This plate is the top of a lifting carrier that drives under racks and raises them.

- Load: 500 kg, centre up to 100 mm off the middle. The rack's flat underside must be supported over at least 700 × 500 mm.
- It lies on a lift frame, 298 mm above the floor when lowered. The frame's arms reach x = ±280 and run from y = ±164 to ±240; a cross piece covers x = ±58.
- The frame has M8 threads, measured from the middle, at (±255, ±227), (±202, ±230), (±258, ±174), (±37, 0) and (0, ±37).
- A 2 mm rubber sheet is bonded on top. The lowest rack is 330 above the floor, and at least 10 mm must stay free.
- Rack legs stand 700 apart; keep 50 clear on each side.
- Mass up to 25 kg.
- 120 a year.

Height allows up to 20 mm of plate, and mass decides the material. At 792 × 562 × 16 mm, aluminium weighs about 19 kg and steel 54. So it is 6061-T6 plate, routed on a vacuum table and anodised.

The plate overhangs the frame's arms by 116 mm at the ends. If the whole load sat on one end edge, the mean bending stress there would be 4,905 × 116 / (562 × 16²/6) = 24 MPa, far below the alloy's yield.

Sixteen M8 cap screws hold it. Their counterbores are 15 mm wide and 9 deep, so the 8 mm heads lie 1 mm below the surface and no rack can catch them. Seven millimetres of plate stay under each head.

The ends are bowed at R1100 and the corners rounded at R35, and the 700 × 500 support area still lies wholly inside. All outer edges have a 1 mm chamfer.

The model, in CadQuery:

```python
"""Deck."""

import math
import cadquery as cq

SIDES = (-1, 1)
CORNERS = [(i, j) for i in SIDES for j in SIDES]
CLEAR = {3: 3.4, 4: 4.5, 5: 5.5, 6: 6.6, 8: 9, 10: 11}


def circle_of(diameter, count, start=0):
    """Points evenly spaced on a bolt circle."""
    turns = [math.radians(start + 360 * k / count) for k in range(count)]
    return [(diameter / 2 * math.cos(t), diameter / 2 * math.sin(t)) for t in turns]


DECK_T = 16
DECK_APEX, DECK_HALF_W, DECK_BOW_R, DECK_CORNER_R, DECK_CHAMFER = 396, 281, 1100, 35, 1
GROUP_X, GROUP_Y = 230, 202
GROUP_HOLES = [(25, 25), (-28, 28), (28, -28)]
HEAD_CIRCLE = 74
DECK_CBORE = (15, 9)
CORNER_SCREWS = [(i * (GROUP_X + x), j * (GROUP_Y + y)) for i, j in CORNERS for x, y in GROUP_HOLES]
DECK_SCREWS = CORNER_SCREWS + circle_of(HEAD_CIRCLE, 4)

# Where the bowed ends meet the straight sides
corner_x = DECK_APEX - DECK_BOW_R + math.sqrt(DECK_BOW_R**2 - DECK_HALF_W**2)

deck = (
    cq.Workplane("XY")
    .moveTo(-corner_x, -DECK_HALF_W)
    .lineTo(corner_x, -DECK_HALF_W)
    .threePointArc((DECK_APEX, 0), (corner_x, DECK_HALF_W))
    .lineTo(-corner_x, DECK_HALF_W)
    .threePointArc((-DECK_APEX, 0), (-corner_x, -DECK_HALF_W))
    .close()
    .extrude(DECK_T)
    .edges("|Z")
    .fillet(DECK_CORNER_R)
    .faces("|Z")
    .edges()
    .chamfer(DECK_CHAMFER)
    .faces(">Z")
    .workplane(origin=(0, 0, DECK_T))
    .pushPoints(DECK_SCREWS)
    .cboreHole(CLEAR[8], *DECK_CBORE)
)

result = deck
```
